Oil enters each pump element from below, through the piece wanted here. Datum: the element's underside, with heights measured up into it.

The element has an M14 × 1 hole, ending in a sharp edge of 11.5 mm diameter at 11.6 mm. Inside, a flat steel disc of 9 mm diameter acts as the inlet valve; it has to rest at 12 mm and seal there. Below hangs a bought strainer, 15 mm tall, with a G1/4 thread 8 mm deep. The tank's floor is at −37 mm, and at least 10 mm must stay open above it.

The chamber swings between slight suction and 700 bar up to 3,000 times a minute. Joints must hold without rubber. There are six in each pump, so 3,000 a year.

One turned piece does three jobs: valve seat, plug and strainer holder. A straight 7.5 mm bore gives the oil 44 mm² with no corner on the way.

The disc lands on the nose's end face, which is ground flat. It covers a ring from 7.5 to 9 mm, 19.4 mm². Under 700 bar the disc presses with 4.45 kN, or 229 MPa on that ring, again and again, so the nose is case-hardened 16MnCr5 while the threads stay soft and tough.

Behind the face, a 90 degree cone seals on the hole's 11.5 mm edge, metal to metal. The pressure tries to push the piece out with 70 MPa × 104 mm² = 7.3 kN, which the M14 × 1 thread carries. For the cone to tighten first, the 16 mm hexagon stands 1 mm off the element.

The hexagon is 6 mm high, with an 8 mm G1/4 stud below it. The strainer then ends 22 mm down, 15 mm above the floor. Seat, cone and thread are cut in one chucking.

The model, in FreeCAD:

```python
"""Inlet seat, drawn upside down: z = 0 is the hexagon's face toward the element, 1 mm below the element's underside, and z points down."""

import math

import FreeCAD as App
import Part
from FreeCAD import Vector

M14F = (14, 1)  # diameter, pitch
G14 = (13.16, 1.337)
PLUG_GAP = 1
LARGE_POCKET = 11.5
ELEMENT_H = 32
INLET_Z = -20
INLET_D = 7.5
SEAT_AF = 16
SEAT_HEAD = 6
SEAT_TAIL = 8
SEAT_EDGE = 0.4
SEAT_NOSE = ELEMENT_H + INLET_Z + PLUG_GAP
INLET_PLUG = (M14F, LARGE_POCKET, ELEMENT_H + INLET_Z - SEAT_EDGE)  # thread, bore, seat


def stud(thread, length):
    """Corners of a male thread below z = 0, with its lead-in and relief. A hollow one is short, but stronger than its neck."""
    d, pitch = thread
    root, lead = d - 1.4 * pitch, 0.7 * pitch
    return (0, -length), (root, -length), (d, lead - length), (d, -1.5), (root, -1.5), (root, 0)


def cone_stud(plug, tip):
    """Corners of a plug's thread below z = 0, from the tip of the 90 degree cone that seals."""
    thread, bore, seat = plug
    d, pitch = thread
    neck, edge = d - 1.4 * pitch, -PLUG_GAP - seat
    length = PLUG_GAP + seat - 3 * pitch
    return *[(d, edge + (d - bore) / 2) for d in (tip, neck)], *stud(thread, length)[1:]


tail = [(d, SEAT_HEAD - z) for d, z in stud(G14, SEAT_TAIL)[::-1]]  # G1/4 for the strainer
corners = [(0, -SEAT_NOSE), *cone_stud(INLET_PLUG, LARGE_POCKET - 2 * SEAT_EDGE), *tail]

radius = SEAT_AF / 2 / math.cos(math.pi / 6)
angles = [i * math.pi / 3 for i in range(6)]
points = [Vector(radius * math.cos(a), radius * math.sin(a), 0) for a in angles]
hexagon = Part.Face(Part.makePolygon(points + points[:1])).extrude(Vector(0, 0, SEAT_HEAD))

profile = [Vector(d / 2, 0, z) for d, z in corners]
body = Part.Face(Part.makePolygon(profile + profile[:1])).revolve(Vector(0, 0, 0), Vector(0, 0, 1), 360)
bore = Part.makeCylinder(INLET_D / 2, SEAT_NOSE + SEAT_HEAD + SEAT_TAIL + 2, Vector(0, 0, -SEAT_NOSE - 1))

result = body.fuse(hexagon).cut(bore).removeSplitter()
Part.show(result)
```
